Upper housing of a model-car steering servo. Heights z are from the servo's base, x from the case's middle; mm.

1. Frame: rests at z 29.5 on a frame with four 4.2 holes on 48 × 10.
2. Lower case: outline 39 × 20, joint at z 25.825. A 0.8 rubber cord runs round the outer 0.9 of the joint; the upper housing's foot squeezes it to 0.65. Along the sides its lips rise 0.8 higher, 1.2 inside the outline. Dowels 1.5 × 2.5 high at (3.1, ±8.1). Thread-forming 2 mm screws at (±17.1, ±7.6), tips at z 31.
3. Output at x 9.5: 6 mm shaft, 10 × 3 bearing from z 34.7 carrying 65 N, 6 × 1 O-ring above it.
4. Brass pin seats, 3 × 2, at x -1.3 from z 34.35 and x -10.3 from z 34.9.
5. A 2 mm pin on the output, at radius 5.8 and up to z 34.2, must stop at ±95° from +x under 97 N.
6. Gears turn up to 8.5 from the middle plane; a horn sweeps above z 40.
7. Dust, splashes. 50,000 a year.

One part must hold the bearing, both pin seats and the stops in line with the dowels, so I mould it in one piece from PA6-GF30. The tool parts under the lugs, and the walls draft 0.5° both ways from there.

- Walls are 1.1 mm, which leaves about 0.35 mm beside the widest gear.
- The bearing seat is 0.02 mm tight. The ring pocket above it, 7.6 mm across, squeezes the 1 mm cord by 20%.
- Each stop rib would see over 200 MPa if it hung from the roof alone. It therefore runs into the side wall and has a curved buttress behind it.
- One dowel hole is round and the other is a slot across the case, which forgives a pitch error between the two moulds.
- Lugs are 2.5 mm thick, with a middle rib that deepens to 1.9 mm at the case, where bending is greatest.
- Screw pilots taper from 1.7 mm and give about 5 mm of thread.

The part in CadQuery (millimetres):

```python
"""Top case."""

import math
import cadquery as cq

CASE_L, CASE_W, CASE_R = 39, 20, 1.3  # at the upper seam
WALL = 1.1
DRAFT = 0.5
MOUTH = 0.3  # the lead-in of bores, seats, dowels and lips
UPPER_SEAM = 25.5
SEAM_GAP = 0.65
TOP_FOOT = UPPER_SEAM + SEAM_GAP / 2
SLOPE = math.tan(math.radians(DRAFT))
DOWEL_X = 3.1
DOWEL_Y = 8.1
DOWEL_D = 1.5
DOWEL_PLAY = 0.02
DOWEL_BOSS_D, DOWEL_SLOT = 3.1, 0.2  # one hole is a slot across the case, so that the two moulds' pitches need not match
DOWELS = [(DOWEL_X, side * DOWEL_Y) for side in (1, -1)]
SCREW_X, SCREW_Y = 17.1, 7.6
COLUMN_R = 2
SCREW_PILOT = 1.7
PILOT_TOP = 33.8
CORNERS = [(sx * SCREW_X, sy * SCREW_Y) for sx in (1, -1) for sy in (1, -1)]
SHOULDER, END_H, SHOULDER_FROM, SHOULDER_TO, EDGE_R = 37.2, 35, -1, 15.5, 0.6
CROWN = 38
PLATE_FROM, PLATE_TO, PLATE_W, PLATE_LEAN = -0.4, 16.7, 16.6, 35
BLOCK_FROM, BLOCK_TO, BLOCK_W, BLOCK_LEAN = -14.6, -2.1, 14.6, 35
LABEL_RIM, LABEL_DEPTH = 0.8, 0.15
BOSS_FOOT_D, BOSS_TOP_D, BOSS_TOP, BOSS_DISH_D, BOSS_DISH = 13.6, 11.4, 39.8, 8.6, 0.3
LUG_Z, LUG_T, LUG_SPAN, LUG_W, LUG_R = 29.5, 2.5, 53, 18, 1
MOUNT_L, MOUNT_W, MOUNT_D, MOUNT_SLIT = 48, 10, 4.2, 1.6  # standard servo mounting, 48 x 10
RIB_T, RIB_ROOT_H, RIB_TIP_H, RIB_TIP = 1.4, 2, 0.6, 25.3
LUG_BLEND = 0.3  # on the upper edges and roots of lugs and ribs
GEAR_MODULE = 0.4
SECOND_PINION_TEETH = 11
THIRD_WHEEL_TEETH = 34
THIRD_PINION_TEETH = 13
OUTPUT_WHEEL_TEETH = 41
CENTRE_PIN_L = 13.5
OUTER_PIN_L = 9.5
SEAT_D = 3
SEAT_L = 2
SEAT_BOSS_D = 5
CENTRE_PIN_Z, OUTER_PIN_Z, PIN_END_PLAY = 22.6, 27.15, 0.25
CENTRE_SEAT_Z = CENTRE_PIN_Z + CENTRE_PIN_L + PIN_END_PLAY - SEAT_L
OUTER_SEAT_Z = OUTER_PIN_Z + OUTER_PIN_L + PIN_END_PLAY - SEAT_L
OUTPUT_X = 9.5
CENTRE_X = OUTPUT_X - GEAR_MODULE * (OUTPUT_WHEEL_TEETH + THIRD_PINION_TEETH) / 2
MOTOR_X = CENTRE_X - GEAR_MODULE * (THIRD_WHEEL_TEETH + SECOND_PINION_TEETH) / 2
UPPER_BEARING, UPPER_BEARING_Z = (6, 10, 3), 34.7  # MR106
NYLON_PRESS = 0.02
BEARING_WALL = 1.2
SHAFT_RING_POCKET_D = 7.6
SHAFT_RING_POCKET_H = 1.2
SHAFT_HOLE_D = 6.3
STOP_R = 5.8
STOP_PIN_D = 2
STOP_ANGLE = 95
STOP_RIB_T = 1.4
STOP_RIB_Z = 32.1
BUTTRESS_R, BUTTRESS_FROM, BUTTRESS_TO = 6.1, 114, 132  # a curved wall backs each stop rib


def drafted(outline, z, height, angle=DRAFT):
    """A solid along Z from z by height; it narrows on the way by angle a side. outline(grow) gives its section."""
    grow = -abs(height) * math.tan(math.radians(angle))
    end = outline(grow).moved(cq.Location(cq.Vector(0, 0, height)))
    return cq.Workplane("XY", origin=(0, 0, z)).placeSketch(outline(0), end).loft(ruled=True)


def cone(x, y, z, r0, r1, height):
    """An upright cone with its foot at x, y, z."""
    return cq.Workplane(obj=cq.Solid.makeCone(r0, r1, height, cq.Vector(x, y, z)))


def rounded(length, width, radius):
    return cq.Sketch().rect(length, width).vertices().fillet(radius).reset()


def plan(grow=0.0):
    """The case's outline, larger by grow a side than at the upper seam."""
    return rounded(CASE_L + 2 * grow, CASE_W + 2 * grow, CASE_R + grow)


def room(grow=0.0):
    """The room between the walls and the four corner columns, larger by grow a side than at its foot."""
    column_r, corner_r = COLUMN_R - grow, 0.4 + grow
    x1, y1 = CASE_L / 2 - WALL + grow, CASE_W / 2 - WALL + grow
    x0, y0 = SCREW_X - column_r, SCREW_Y - column_r
    points = [(x1, -y0), (x1, y0), (x0, y0), (x0, y1), (-x0, y1), (-x0, y0),
              (-x1, y0), (-x1, -y0), (-x0, -y0), (-x0, -y1), (x0, -y1), (x0, -y0), (x1, -y0)]
    return (
        cq.Sketch()
        .polygon(points)
        .vertices("not (<X or >X or <Y or >Y)")
        .fillet(column_r)
        .reset()
        .vertices("<X or >X or <Y or >Y")
        .fillet(corner_r)
        .reset()
    )


def roof_line(inset):
    """The space under the top case's side view: both shoulders fall toward the ends."""
    end, over = CASE_L / 2, 2
    fall_far, fall_near = (SHOULDER - END_H) / (end + SHOULDER_FROM), (SHOULDER - END_H) / (end - SHOULDER_TO)
    outline = cq.Workplane("XZ").polyline([
        (-end - over, 0), (end + over, 0), (end + over, END_H - over * fall_near), (SHOULDER_TO, SHOULDER),
        (SHOULDER_FROM, SHOULDER), (-end - over, END_H - over * fall_far)]).close()
    if inset:
        outline = outline.offset2D(-inset, "intersection")
    return outline.extrude(CASE_W, both=True)


def pad(x0, x1, width, lean0, lean1, inset=0.0):
    """A raised pad on the top case, from x0 to x1 at the crown; its ends lean outward by lean0 and lean1."""
    depth, side = 4, 4 * math.tan(math.radians(2))
    out0, out1 = (math.tan(math.radians(a)) for a in (lean0, lean1))
    x0 += inset * (math.hypot(1, out0) - out0)
    x1 -= inset * (math.hypot(1, out1) - out1)
    part = (
        cq.Workplane("XY", origin=(0, 0, CROWN - inset - depth))
        .moveTo((x0 + x1 + depth * (out1 - out0)) / 2, 0)
        .rect(x1 - x0 + depth * (out0 + out1), width - 2 * inset + 2 * side)
        .workplane(offset=depth)
        .moveTo((x0 + x1) / 2, 0)
        .rect(x1 - x0, width - 2 * inset)
        .loft(ruled=True)
    )
    if not inset:
        part = part.edges("not <Z").fillet(0.3)
    return part


def top_room():
    """The gear room in the top case, without its bosses."""
    return (
        roof_line(WALL)
        .union(pad(PLATE_FROM, PLATE_TO, PLATE_W, 2, PLATE_LEAN, WALL + 0.1))
        .union(pad(BLOCK_FROM, BLOCK_TO, BLOCK_W, BLOCK_LEAN, 2, WALL + 0.1))
        .intersect(drafted(room, TOP_FOOT, CROWN - TOP_FOOT))
    )


def buttress(grow=0.0):
    """The section of the curved wall behind a stop rib."""
    half = (STOP_RIB_T - 0.04) / 2 + grow

    def at(radius, angle, along=0.0):
        a = math.radians(angle)
        return (OUTPUT_X + radius * math.cos(a) - along * math.sin(a), radius * math.sin(a) + along * math.cos(a))

    inner, outer, middle = BUTTRESS_R - half, BUTTRESS_R + half, (BUTTRESS_FROM + BUTTRESS_TO) / 2
    return (
        cq.Sketch()
        .arc(at(outer, BUTTRESS_FROM), at(outer, middle), at(outer, BUTTRESS_TO))
        .arc(at(outer, BUTTRESS_TO), at(BUTTRESS_R, BUTTRESS_TO, half), at(inner, BUTTRESS_TO))
        .arc(at(inner, BUTTRESS_TO), at(inner, middle), at(inner, BUTTRESS_FROM))
        .arc(at(inner, BUTTRESS_FROM), at(BUTTRESS_R, BUTTRESS_FROM, -half), at(outer, BUTTRESS_FROM))
        .assemble()
    )


def stop_ribs():
    """The two ribs that the stop pin meets, each from the bearing boss out to a side wall, with its buttress."""
    length, height = 4.2, SHOULDER - 0.3 - STOP_RIB_Z
    rib = (
        drafted(lambda g: rounded(length + 2 * g, STOP_RIB_T - 0.04 + 2 * g, 0.3 + g), STOP_RIB_Z, height, -DRAFT)
        .translate((STOP_R - 0.6 + length / 2, (STOP_PIN_D + STOP_RIB_T) / 2, 0))
        .rotate((0, 0, 0), (0, 0, 1), STOP_ANGLE)
        .translate((OUTPUT_X, 0, 0))
    )
    return rib.union(drafted(buttress, STOP_RIB_Z, height, -DRAFT)).mirror("XZ", union=True)


def dowel_boss(grow=0.0):
    """The section of a boss on the top case's side wall that takes a dowel."""
    r, wall = DOWEL_BOSS_D / 2 + grow, CASE_W / 2 - WALL / 2
    left, right = DOWEL_X - r, DOWEL_X + r
    return (
        cq.Sketch()
        .segment((left, wall), (left, DOWEL_Y))
        .arc((left, DOWEL_Y), (DOWEL_X, DOWEL_Y - r), (right, DOWEL_Y))
        .segment((right, DOWEL_Y), (right, wall))
        .close()
        .assemble()
    )


def lugs():
    """Both lugs as one plate, with their slit holes and ribs."""
    lug_top, root = LUG_Z + LUG_T, CASE_L / 2 - 0.5
    plate = (
        cq.Workplane("XY", origin=(0, 0, LUG_Z))
        .rect(LUG_SPAN, LUG_W)
        .extrude(LUG_T)
        .edges("|Z")
        .fillet(LUG_R)
        .faces(">Z")
        .edges()
        .fillet(LUG_BLEND)
    )
    holes = cq.Workplane("XY", origin=(0, 0, LUG_Z)).rarray(MOUNT_L, MOUNT_W, 2, 2).circle(MOUNT_D / 2).extrude(LUG_T)
    slits = (
        cq.Workplane("XY", origin=(0, 0, LUG_Z))
        .rarray(LUG_SPAN, MOUNT_W, 2, 2)
        .rect(LUG_SPAN - MOUNT_L, MOUNT_SLIT)
        .extrude(LUG_T)
    )
    ribs = (
        cq.Workplane("XZ")
        .polyline([(-RIB_TIP, lug_top), (RIB_TIP, lug_top), (RIB_TIP, lug_top + RIB_TIP_H), (root, lug_top + RIB_ROOT_H),
                   (-root, lug_top + RIB_ROOT_H), (-RIB_TIP, lug_top + RIB_TIP_H)])
        .close()
        .extrude(RIB_T / 2, both=True)
        .edges("not (|Y or |Z or <Z)")
        .fillet(LUG_BLEND)
    )
    # Coves where the lugs meet the case
    end, mid = CASE_L / 2, LUG_BLEND * (1 - math.sqrt(0.5))
    coves = (
        cq.Workplane("XZ")
        .moveTo(-end - LUG_BLEND, lug_top)
        .lineTo(end + LUG_BLEND, lug_top)
        .threePointArc((end + mid, lug_top + mid), (end, lug_top + LUG_BLEND))
        .lineTo(-end, lug_top + LUG_BLEND)
        .threePointArc((-end - mid, lug_top + mid), (-end - LUG_BLEND, lug_top))
        .close()
        .extrude(LUG_W / 2 - 1.5 * LUG_BLEND, both=True)
    )
    return plate.cut(holes).cut(slits).union(ribs).union(coves)


bearing_top = UPPER_BEARING_Z + UPPER_BEARING[2]
grow = (LUG_Z - TOP_FOOT) * SLOPE

# Shell, widest under the lugs
part = drafted(lambda g: plan(grow + g), LUG_Z, CROWN - LUG_Z).intersect(roof_line(0))
part = (
    part.faces()
    .filter(lambda f: f.normalAt().z > 0.5)
    .edges()
    .filter(lambda e: abs(e.Center().y) > 1 or abs(e.Center().x) > CASE_L / 2 - 1)
    .fillet(EDGE_R)
)
part = part.union(drafted(lambda g: plan(grow + g), LUG_Z, TOP_FOOT - LUG_Z))

# Plate, label block and output boss
part = part.union(pad(PLATE_FROM, PLATE_TO, PLATE_W, 20, PLATE_LEAN))
part = part.union(pad(BLOCK_FROM, BLOCK_TO, BLOCK_W, BLOCK_LEAN, 2))
label = (
    cq.Workplane("XY", origin=((BLOCK_FROM + BLOCK_TO) / 2, 0, CROWN))
    .rect(BLOCK_TO - BLOCK_FROM - 2 * LABEL_RIM, BLOCK_W - 2 * LABEL_RIM)
    .extrude(-LABEL_DEPTH)
    .edges("|Z")
    .fillet(0.5)
)
part = part.cut(label)
boss = cone(OUTPUT_X, 0, CROWN, BOSS_FOOT_D / 2, BOSS_TOP_D / 2, BOSS_TOP - CROWN).edges(">Z").fillet(0.4)
part = part.union(boss).union(lugs())

# Gear room, bosses for bearing, pins and dowels, and stops
part = part.cut(top_room())
bearing_boss_r = UPPER_BEARING[1] / 2 + BEARING_WALL
part = part.union(cone(OUTPUT_X, 0, UPPER_BEARING_Z, bearing_boss_r, bearing_boss_r + 0.05, SHOULDER - UPPER_BEARING_Z))
for x, foot in ((CENTRE_X, CENTRE_SEAT_Z), (MOTOR_X, OUTER_SEAT_Z)):
    part = (
        part.union(cone(x, 0, foot, SEAT_BOSS_D / 2, SEAT_BOSS_D / 2 + 0.05, SHOULDER - 0.3 - foot))
        .cut(cq.Workplane("XY", origin=(x, 0, foot)).circle(SEAT_D / 2).extrude(SEAT_L))
        .cut(cone(x, 0, foot, SEAT_D / 2 + MOUTH, SEAT_D / 2, MOUTH))
    )
part = part.union(drafted(dowel_boss, TOP_FOOT, SHOULDER - 0.3 - TOP_FOOT, -DRAFT).mirror("XZ", union=True))
part = part.union(stop_ribs())

# Seats of the bearing and the shaft ring, and the dish round the output
seat, ring, hole = (UPPER_BEARING[1] - NYLON_PRESS) / 2, SHAFT_RING_POCKET_D / 2, SHAFT_HOLE_D / 2
seats = (
    cq.Workplane("XZ", origin=(OUTPUT_X, 0, 0))
    .polyline([(0, UPPER_BEARING_Z), (seat + MOUTH, UPPER_BEARING_Z), (seat, UPPER_BEARING_Z + MOUTH), (seat, bearing_top), (ring + MOUTH, bearing_top),
               (ring, bearing_top + MOUTH), (ring, bearing_top + SHAFT_RING_POCKET_H), (hole, bearing_top + SHAFT_RING_POCKET_H),
               (hole, BOSS_TOP - BOSS_DISH), (BOSS_DISH_D / 2 - BOSS_DISH, BOSS_TOP - BOSS_DISH), (BOSS_DISH_D / 2, BOSS_TOP), (0, BOSS_TOP)])
    .close()
    .revolve(360, (0, 0, 0), (0, 1, 0))
)
part = part.cut(seats)

# Pilot holes for the case screws
for x, y in CORNERS:
    part = part.cut(cone(x, y, TOP_FOOT, SCREW_PILOT / 2, SCREW_PILOT / 2 - 0.08, PILOT_TOP - TOP_FOOT))
    part = part.cut(cone(x, y, TOP_FOOT, SCREW_PILOT / 2 + 0.2, SCREW_PILOT / 2, 0.4))

# Dowel holes, which run on to core their bosses
r = (DOWEL_D + DOWEL_PLAY) / 2
depth = SHOULDER - WALL - TOP_FOOT
r_end = r - depth * SLOPE
part = part.cut(cone(*DOWELS[0], TOP_FOOT, r, r_end, depth))
slot = (
    cq.Workplane("XY", origin=(*DOWELS[1], TOP_FOOT))
    .slot2D(DOWEL_SLOT + 2 * r, 2 * r, 90)
    .workplane(offset=depth)
    .slot2D(DOWEL_SLOT + 2 * r_end, 2 * r_end, 90)
    .loft(ruled=True)
)
part = part.cut(slot)
for x, y in DOWELS:
    part = part.cut(cone(x, y, TOP_FOOT, r + MOUTH, r - MOUTH, 2 * MOUTH))

result = part
```
